In a small toy gearbox the motor lies at right angles to the other shafts. This gear turns the corner and drives the next stage.

Datum: its own axis, with z = 0 at its back face.

- It runs free on a fixed steel pin, 1.2 mm in diameter.
- The motor's axis crosses the gear's axis at z 3.4. The motor pinion has module 0.4, 8 teeth, 20° and a profile shift of +0.35; its teeth cover 4.45 to 6.75 mm from the gear's axis. The reduction is 3.5 to 1.
- The next wheel has 28 teeth of module 0.4 with a profile shift of -0.25, lies 7.25 mm away and spans z 2.6 to 4.1. It needs another 3.5 to 1.
- The case's wall is 0.2 mm behind the back face, and a seat at the hub takes the thrust. Round the gear the room has a radius of 6.8 mm.
- Speed about 2,300 rpm; up to 1.6 mN m if a child pushes the toy backward.
- Quiet and unlubricated; 100,000 a year.

Acetal runs dry on a steel pin, and moulding gives both sets of teeth in one shot. The two ratios call for 28 face teeth and an 8-tooth pinion.

The face teeth stand on a disc 1.1 mm thick, between radii of 5.5 and 6.3 mm. Inside 5.26 mm the motor pinion has no involute left to roll on: its base radius is 1.503 mm, and 1.503 × 3.5 = 5.26. Outward the teeth grow pointed; at 6.3 mm their tips are down to 0.25 mm. At 5.5 mm each tooth takes the rack shape that fits the pinion there. Outward its foot is held to a width of 1.1 mm, where the rack at 6.3 mm would have 1.37 mm, so the lower flank bears only near its inner end.

The small pinion runs from z 1.1 to 4.6, so it covers the next wheel with 0.5 mm to spare. The bore is 1.3 mm, 0.1 over the pin.

The mould draws along the axis. A gate on the back could leave a stub that rubs on the wall 0.2 mm away, so the gate is on the pinion's free end.

CAD program (CadQuery, mm):

```python
"""Crown gear."""

from math import acos, cos, hypot, pi, radians, sin, tan
import cadquery as cq

MODULE, PINION_TEETH, WHEEL_TEETH, PRESSURE_ANGLE, BACKLASH = 0.4, 8, 28, 20, 0.04
PINION_FORM = (0.35, 0.95)  # shift and addendum: contact ratio 1.3, and 1.0 with all play taken up
STAGE = WHEEL_TEETH / PINION_TEETH  # 3.5 to 1, from the motor pinion and again to the next wheel
ROOT_R = 0.15
GEAR_BORE = 1.3
CROWN_X = -3.4
CROWN_T = 1.1
CROWN_R = (5.5, 6.3)
CROWN_TIP = 1.45
CROWN_L = 4.6


def half_tooth(teeth, shift, r):
    """Half the angle that an involute tooth fills at radius r."""
    alpha = radians(PRESSURE_ANGLE)
    base = MODULE * teeth / 2 * cos(alpha)
    there = acos(min(base / r, 1))
    return (pi / 2 + 2 * shift * tan(alpha) - BACKLASH / 2 / MODULE) / teeth + tan(alpha) - alpha - tan(there) + there


def make_pinion():
    """The pinion is shifted out and has a tooth on the y axis."""
    (shift, addendum), pitch = PINION_FORM, MODULE * PINION_TEETH / 2
    root, tip = pitch + MODULE * (shift - 1.25), pitch + MODULE * (shift + addendum)
    base = pitch * cos(radians(PRESSURE_ANGLE))

    def spot(r, angle):
        return (r * cos(angle), r * sin(angle))

    profile = cq.Workplane("XY", origin=(0, 0, CROWN_T))
    for k in range(PINION_TEETH):
        middle = pi / 2 + 2 * pi * k / PINION_TEETH

        def flank(r, side):
            return spot(r, middle + side * half_tooth(PINION_TEETH, shift, r))

        start = flank(root, -1)
        profile = profile.lineTo(*start) if k else profile.moveTo(*start)
        profile = (
            profile.lineTo(*flank(base, -1))
            .threePointArc(flank((base + tip) / 2, -1), flank(tip, -1))
            .threePointArc(spot(tip, middle), flank(tip, 1))
            .threePointArc(flank((base + tip) / 2, 1), flank(base, 1))
            .lineTo(*flank(root, 1))
        )
    return (
        profile.close()
        .extrude(CROWN_L - CROWN_T)
        .edges("|Z")
        .filter(lambda e: hypot(e.Center().x, e.Center().y) < root + 0.01)
        .fillet(ROOT_R)
    )


def make_crown_gear():
    root = -CROWN_X - CROWN_T  # under the motor's axis
    top = -CROWN_X - CROWN_TIP
    sections = []
    for r in CROWN_R:  # the rack that runs with the pinion at each radius, but with its foot held to 0.55 each side, which slims the outer section
        rolls = r / STAGE
        lean = tan(acos(MODULE * PINION_TEETH / 2 * cos(radians(PRESSURE_ANGLE)) / rolls))
        half = pi * r / WHEEL_TEETH - rolls * half_tooth(PINION_TEETH, PINION_FORM[0], rolls) - 1.5 * BACKLASH
        foot, tip = min(half + (root - rolls) * lean, 0.55), half + (CROWN_TIP - rolls) * lean
        corners = [(r, -foot, CROWN_T), (r, foot, CROWN_T), (r, tip, top), (r, -tip, top)]
        sections.append(cq.Wire.makePolygon([cq.Vector(*p) for p in corners], close=True))
    tooth = cq.Solid.makeLoft(sections, True)
    teeth = (
        cq.Workplane("XY")
        .polarArray(0, 180 / WHEEL_TEETH, 360, WHEEL_TEETH)
        .eachpoint(lambda loc: tooth.moved(loc))
    )
    return (
        cq.Workplane("XY")
        .circle(CROWN_R[1] + 0.1)
        .extrude(CROWN_T)
        .union(teeth)
        .union(make_pinion())
        .faces(">Z")
        .workplane(origin=(0, 0, 0))
        .hole(GEAR_BORE)
    )


result = make_crown_gear()
```
